Two of these work back to back in one cross bore of a small gripper, each pushing a jaw's tail outward. Datum: the middle of the bore, with distances along its axis.

The bore is 12 mm, reamed in aluminium and hard anodised 25 µm thick. A 1 mm air inlet opens in its wall at the middle, and must stay open when both pistons are home, each 0.1 mm from the middle. The stroke is 3.5 mm. A jaw slot and its lead-in break the bore from 6 mm outward, and the seal must not reach them.

The seal is a 9 x 12 x 1.5 mm U-cup. A 6 x 6 mm magnet rides in the piston to work a switch outside. The nose meets a hollow of 6.4 mm radius in an anodised aluminium tail, with its tip at 13.5 mm when home, and it rocks there as the tail swings 24°.

Push: 90 N at 8 bar. Temperature: up to 70 °C. Grease is allowed.

Acetal runs well on anodised aluminium, so one turned piece can be piston, guide and pusher. Its skirt is 11.85 mm in diameter. Between 20 and 70 °C it outgrows the bore by about 0.05 mm, and the anodising takes 0.025 mm. The pressed-in magnet swells the skirt too: at 70 °C some 0.04 mm of its 0.07 mm interference is left, and about two thirds of that, 0.025 mm, shows on the outside. This leaves some 0.05 mm of the 0.15 mm play, so the piston still runs free.

The seal groove starts 0.6 mm from the inner face and is 1.7 mm wide. Air holds the seal against the groove's outer wall, so at full stroke it ends 0.1 + 3.47 + 2.3 = 5.87 mm from the middle, 0.1 mm short of the slot's lead-in. A groove that started at 0.7 mm would leave nothing between them. When home, the groove starts 0.7 mm from the middle and the inlet ends at 0.5 mm, so the seal clears the inlet too. The skirt carries on to 9.7 mm for guidance.

A boss 7.6 mm across and 0.2 mm high keeps the rest of the two inner faces apart, so air can spread from the inlet. The nose is a dome of 4.5 mm radius, smaller than the tail's hollow, so it can rock there.

The magnet is pressed into a 5.93 mm pocket, and lies 2 mm below the inner face. The shoulder under it is only 0.065 mm wide, less than the magnet's 0.15 mm edge break, and may not stop it. The punch therefore needs a collar that lands on the inner face when its tip is 2 mm deep. Skirt, groove and pocket are cut in one chucking, which keeps them concentric.

CAD program (build123d, mm):

```python
"""Piston 35: the inner face lies on z = 0, which is 0.1 mm from the middle of the bore when home; the nose points up."""

from math import cos, radians, sin, sqrt
from build123d import *

EDGE = 0.3  # lead-in and edge break
PISTON_PLAY = 0.15  # on the diameter; some 0.05 is left in the anodised bore at 70 C, with the magnet pressed in
PISTON_HOME = 0.1  # inner face from the centre line
PISTON_BOSS_H = 0.2  # keeps the inlet clear
PISTON_LAND = 0.4  # thin, so that at full stroke the seal ends 0.1 short of the jaw slot's lead-in
PISTON_EDGE = 0.1
SEAL_SECTION = 1.5  # pneumatic U-cup, as wide as it is high; vented, it drags about 0.04 N a mm of circumference
GROOVE_W = 1.7
MAGNET_TIGHT = 0.07  # in its reamed pocket
MAGNET_STEP = 0.1  # the hole under the magnet is this much smaller in radius than the magnet; the punch's collar sets the depth, not the shoulder
MAGNET_ROOM = 0.5  # for the reamer
A_BORE_D = 12
A_BORE_DOWN = 22.5
A_PIVOT_X = 8.75
A_PIVOT_DOWN = 31
A_SEAT_R = 6.4  # hollow for the piston's nose
A_SEAT_X = -1.65
A_SEAT_Z = 8.2
A_SKIRT_L = 9.7
A_NOSE_D = 7
A_NOSE_R = 4.5
A_BOSS_D = 7.6
A_MAGNET_D = 6
A_MAGNET_H = 6
A_MAGNET_SUNK = 2  # the field in the switch slot falls from 5.6 mT open to 1.9 closed
A_ARM = A_PIVOT_DOWN - A_BORE_DOWN
GROOVE_AT = PISTON_BOSS_H + PISTON_LAND
ABOVE = (Align.CENTER, Align.CENTER, Align.MIN)


def swung(x, z, angle):
    """A point of a jaw, from its pivot, after the jaw has closed by an angle."""
    a = radians(angle)
    return x * cos(a) + z * sin(a), z * cos(a) - x * sin(a)


def a_nose(angle):
    """Tip of the size 35 piston from the centre line, with its dome in the tail's hollow."""
    x, z = swung(A_SEAT_X, A_SEAT_Z, angle)
    return A_PIVOT_X + x + sqrt((A_SEAT_R - A_NOSE_R) ** 2 - (A_ARM - z) ** 2) + A_NOSE_R


A_PISTON_L = a_nose(0) - PISTON_HOME
bore_d = A_BORE_D
length = A_PISTON_L
skirt_l = A_SKIRT_L
nose_d = A_NOSE_D
nose_r = A_NOSE_R
boss_d = A_BOSS_D
magnet_d = A_MAGNET_D
magnet_end = A_MAGNET_SUNK + A_MAGNET_H

with BuildPart() as part:
    with Locations((0, 0, PISTON_BOSS_H)):
        Cylinder((bore_d - PISTON_PLAY) / 2, skirt_l - PISTON_BOSS_H, align=ABOVE)
    chamfer(part.edges().sort_by(Axis.Z)[0], PISTON_EDGE)
    chamfer(part.edges().sort_by(Axis.Z)[-1], EDGE)
    Cylinder(boss_d / 2, PISTON_BOSS_H, align=ABOVE)

    # Domed nose
    rim = length - nose_r + sqrt(nose_r**2 - (nose_d / 2) ** 2)
    with BuildSketch(Plane.XZ):
        with BuildLine():
            Polyline((0, length), (0, skirt_l), (nose_d / 2, skirt_l), (nose_d / 2, rim))
            RadiusArc((nose_d / 2, rim), (0, length), -nose_r)
        make_face()
    revolve(axis=Axis.Z)

    # Seal groove and magnet pocket
    with BuildSketch(Plane.XY.offset(GROOVE_AT)):
        Circle(bore_d / 2)
        Circle(bore_d / 2 - SEAL_SECTION, mode=Mode.SUBTRACT)
    extrude(amount=GROOVE_W, mode=Mode.SUBTRACT)
    r = (magnet_d - MAGNET_TIGHT) / 2
    with Locations(-Plane.XY):
        CounterSinkHole(r, r + EDGE, magnet_end, 90)
        Hole(magnet_d / 2 - MAGNET_STEP, magnet_end + MAGNET_ROOM)

result = part.part
```
